Between strokes, the rocking jaw of a pipe wrench must return to mid-position. This spring guides its shank, 21 mm over round threaded edges and 11 mm thick, and works against a coil spring that it carries. Heights are from the adjusting nut's centre, up the shank's axis. The shank pivots at 10.5 mm and rocks 2.5° forward and 2° back. The coil, 7 mm outside and 5 mm inside, pushes forward with 19 N at 32 mm. The bay round the shank starts at 14.6 mm and is open at the top; its walls are 12.2 mm (at the bottom) to 13.3 mm in front of the axis, 12.65 mm behind, and 6.6 and 6 mm to the sides. Between 51 and 53 mm the front wall steps out to 14.4 mm, and stays there up to the top. The coil sits in a round pocket in the rear wall, 7.8 mm wide, with its floor 18 mm behind the axis; a chute of the same width, 16.5 mm deep from the axis, leads down to it from the top. A recess in the front wall, 7.6 mm wide and 0.8 mm deep, runs from 20 to 50 mm. The shank enters from above, thread first, and slides through in use, but the spring must stay put. Oil and grit get in. Quantity: 50,000 a year.

Balance about the pivot sets the force: 19 N × 21.5 mm from the coil needs about 11 N at 38 mm on the front side. A lanced tongue, 5.8 mm wide and 29.5 mm long, gives it. In 0.8 mm strip its rate is about 6 N/mm, and it is formed 3.9° beyond its fitted position, about 2 mm at the tip, for 12 N.

The rest is a channel round the shank: a plate in front, a strap across one flat on the deeper side of the bay, and a pad behind. A 5.1 mm collar on the pad grips the coil's end turn, so the two are one unit. The coil and the tongue in its recess keep it from being dragged along by the shank.

Plate and pad flare 30° at the top to lead the thread in.

It is C45 strip, stamped and bent soft in a progressive die with 1.2 mm inside radii, then hardened to about 48 HRC, tumbled and blackened.

CAD program (CadQuery, mm):

```python
"""Leaf spring. A channel round the shank: in front a plate with a lanced tongue, behind a pad with a collar for the coil.

The origin is the adjusting nut's centre. x runs down the shank, so a height is -x; y runs to the rear, z toward the strap.
"""

import math

import cadquery as cq

BAY_END = -14.6
GUIDE_TOP = -51.5
SPRING_X = -32
THREAD_D = 21
SHANK_T = 11
STRIP_T, BEND_R, STRIP_PLAY = 0.8, 1.2, 0.05
GUIDE_Y, GUIDE_W, STRAP_X, STRAP_Z = THREAD_D / 2 + STRIP_PLAY, 9.4, (-41.5, BAY_END - 1), SHANK_T / 2 + STRIP_PLAY
GUIDE_Z = STRAP_Z - BEND_R - GUIDE_W / 2  # the middle of plate and pad
TONGUE_X = (-48.5, -19)
TONGUE_W = 5.8
TONGUE_R = 2.7
TONGUE_ANGLE = 4.9  # drawn as fitted; the die forms it to 8.8 degrees
FLARE_ANGLE, FLARE_W, PLATE_FLARE, PAD_FLARE = 30, 6.4, 2.2, 5  # lead-ins for the thread
COIL_D = 7
COIL_WIRE = 1
COLLAR_D, COLLAR_H = COIL_D - 2 * COIL_WIRE + 0.1, 1.3  # the coil's end turn grips it


def bent_out(x, side, angle, length, width, z):
    """A finger of strip that leaves the plate (side -1) or the pad (side 1) at x, toward the mouth and bent away from the shank."""
    bend = math.radians(angle)
    straight = length - (BEND_R + STRIP_T / 2) * bend
    inner, outer = BEND_R, BEND_R + STRIP_T

    def at(r, a, run=0):
        """The point at radius r and angle a of the bend, then run along the straight."""
        return (
            x - r * math.sin(a) - run * math.cos(a),
            side * (GUIDE_Y + outer - r * math.cos(a) + run * math.sin(a)),
        )

    return (
        cq.Workplane("XY", origin=(0, 0, z - width / 2))
        .moveTo(*at(inner, 0))
        .threePointArc(at(inner, bend / 2), at(inner, bend))
        .lineTo(*at(inner, bend, straight))
        .lineTo(*at(outer, bend, straight))
        .lineTo(*at(outer, bend))
        .threePointArc(at(outer, bend / 2), at(outer, 0))
        .close()
        .extrude(width)
    )


def strap_block(half_width, top, radius):
    """A block as long as the strap, with its two long edges at +z rounded."""
    bottom = GUIDE_Z - GUIDE_W / 2
    return (
        cq.Workplane("XY", origin=(STRAP_X[0], 0, bottom))
        .box(STRAP_X[1] - STRAP_X[0], 2 * half_width, top - bottom, centered=(False, True, False))
        .edges("|X and >Z")
        .fillet(radius)
    )


length = TONGUE_X[1] - TONGUE_X[0]
# round-ended, so that its window leads the crests out
tongue = (
    bent_out(TONGUE_X[1], -1, TONGUE_ANGLE, length, TONGUE_W, GUIDE_Z)
    .faces("<X")
    .edges("not |Z")
    .fillet(TONGUE_R)
)

strap = strap_block(GUIDE_Y + STRIP_T, STRAP_Z + STRIP_T, BEND_R + STRIP_T).cut(
    strap_block(GUIDE_Y, STRAP_Z, BEND_R)
)
plate = cq.Workplane("XY", origin=(GUIDE_TOP, -GUIDE_Y - STRIP_T, GUIDE_Z)).box(
    STRAP_X[0] - GUIDE_TOP, STRIP_T, GUIDE_W, centered=(False, False, True)
)
window = (
    cq.Workplane("XY", origin=(TONGUE_X[0], -GUIDE_Y - STRIP_T, GUIDE_Z))
    .box(length, STRIP_T, TONGUE_W, centered=(False, False, True))
    .edges("|Y and <X")
    .fillet(TONGUE_R)
)
collar = cq.Workplane("XZ", origin=(SPRING_X, GUIDE_Y, 0)).circle(COLLAR_D / 2).extrude(-STRIP_T - COLLAR_H)
bore = (
    cq.Workplane("XZ", origin=(SPRING_X, GUIDE_Y, 0))
    .circle((COLLAR_D - STRIP_T) / 2)
    .extrude(-STRIP_T - COLLAR_H)
)

result = (
    strap.union(plate)
    .cut(window)
    .union(tongue)
    .union(bent_out(GUIDE_TOP, -1, FLARE_ANGLE, PLATE_FLARE, GUIDE_W, GUIDE_Z))
    .union(bent_out(STRAP_X[0], 1, FLARE_ANGLE, PAD_FLARE, FLARE_W, 0))
    .union(collar)
    .cut(bore)
)
```
